The base of a gripper's 8 bar air cylinder needs a removable closure, 2,000 a year. Taking the inner face of its retaining circlip as datum, it sits in a 17 mm bore that steps in at 4.65 mm, seals with an O-ring of 14 × 1.5 mm, and carries a rubber ring of 12 × 6.4 × 1.5 mm on which the piston must come to rest at 5.2 mm; at that point the piston's 5.7 mm screw head reaches down to 3.55 mm, and the rubber may give by another 0.3 mm.

Pressure on the 17 mm bore pushes this part against its circlip with 227 × 0.8 = 182 N, little for a disc of aluminium. It is turned from 6061-T6 bar. The height is 4.5 mm, which leaves 0.15 mm to the bore's step, so the circlip always snaps in. A 14.6 mm groove squeezes the O-ring's cord by 20%; a seal that never moves can be tight. For the piston to rest at 5.2 mm, a rubber ring 1.5 mm thick must start at 3.7, so it lies in a recess 0.8 mm deep, whose 12.2 mm rim also centres it. In the middle, a 6.5 mm pocket goes down to 2.9 mm and clears the screw head by 0.65 mm, or 0.35 with the rubber pressed in. A small taper at the top edge eases the plug into its seat.

The model, in CadQuery:

```python
"""Plug."""

import cadquery as cq

LEAD = 0.3  # lead-in chamfer
SEAL_GROOVE_W = 2
PLUG_D, PLUG_H, PLUG_LEAD = 16.94, 4.5, 0.1
PLUG_GROOVE_D = 14.6
PLUG_GROOVE_Z = 1.2
PLUG_POCKET_D, PLUG_POCKET_DEPTH = 6.5, 1.6  # for the head of the piston's screw
RECESS_D, RECESS_DEPTH = 12.2, 0.8  # centres a bumper

outer, groove, recess, groove_top = PLUG_D / 2, PLUG_GROOVE_D / 2, RECESS_D / 2, PLUG_GROOVE_Z + SEAL_GROOVE_W
plug = (
    cq.Workplane("XZ")
    .polyline([(0, 0), (outer, 0), (outer, PLUG_GROOVE_Z), (groove, PLUG_GROOVE_Z), (groove, groove_top), (outer, groove_top),
               (outer, PLUG_H - LEAD), (outer - PLUG_LEAD, PLUG_H), (recess + LEAD, PLUG_H), (recess, PLUG_H - LEAD),
               (recess, PLUG_H - RECESS_DEPTH), (0, PLUG_H - RECESS_DEPTH)])
    .close()
    .revolve(360, (0, 0), (0, 1))
    .faces(">Z")
    .workplane(origin=(0, 0, PLUG_H))
    .hole(PLUG_POCKET_D, PLUG_POCKET_DEPTH)
)

result = plug
```
